Users pull hot sample blocks out of a dry bath with a small hand tool, and I need its shaft. A block weighs 0.59 kg and may be at 110 °C.

Take the block's top face as zero. In its centre is a 6 mm counterbore, 5 mm deep, followed by 10 mm of M4 thread. The tubes round it stand 31 mm high, and the nearest leave 6 mm from the centre line. The fingers must stay clear of them. At the other end goes a bought 16 mm ball knob with an M4 thread 7.2 mm deep.

It is screwed in by hand and has to seat firmly so that the block doesn't wobble. It will be wiped with ethanol and left lying on the bench. One comes with each unit, 1,000 a year.

Stainless steel 303 turns easily, needs no coating against ethanol and carries little heat up to the hand. The shaft is 5 mm bar, which fits the 6 mm counterbore and passes between the tubes.

It is 70 mm long between its shoulders. With 5 mm of that in the counterbore, the knob starts 65 mm above the block and 34 mm above the tubes.

Each end has 6.5 mm of M4, of which the first 1.5 mm is a 3 mm relief, so the shoulder seats squarely and stops the wobble. That length also fits the knob's 7.2 mm thread, so both ends are the same and one turning program does both. But with equal threads a knob screwed on dry can come loose when the user unscrews the rod from the block, and the next hot block could then drop. So the knob is fixed with threadlocker when it is fitted. Stainless steel and the knob's bakelite don't make threadlocker set reliably, so the thread is wetted with activator first. The block's end stays dry. At the relief, 5.8 N over 7.1 mm² is 0.8 MPa. Chamfers of 0.5 mm start the threads.

CAD program (CadQuery, mm):

```python
"""Lifting rod, along Z, with the origin at mid-length. Screwed home by its lower end, it has the block's top face at Z = -30."""

import cadquery as cq

ROD_D = 5
ROD_LONG = 70
ROD_THREAD = 6.5
ROD_RELIEF = 1.5

end = ROD_LONG / 2 + ROD_THREAD
upper = [  # the knob's end: its thread takes activator and threadlocker
    (ROD_D / 2, ROD_LONG / 2),
    (1.5, ROD_LONG / 2),
    (1.5, ROD_LONG / 2 + ROD_RELIEF),
    (2, ROD_LONG / 2 + ROD_RELIEF),
    (2, end - 0.5),
    (1.5, end),
    (0, end),
]
lower = [(x, -z) for x, z in reversed(upper)]

rod = (
    cq.Workplane("XZ")
    .polyline(upper + lower)
    .close()
    .revolve(360, (0, 0, 0), (0, 1, 0))
)

result = rod
```
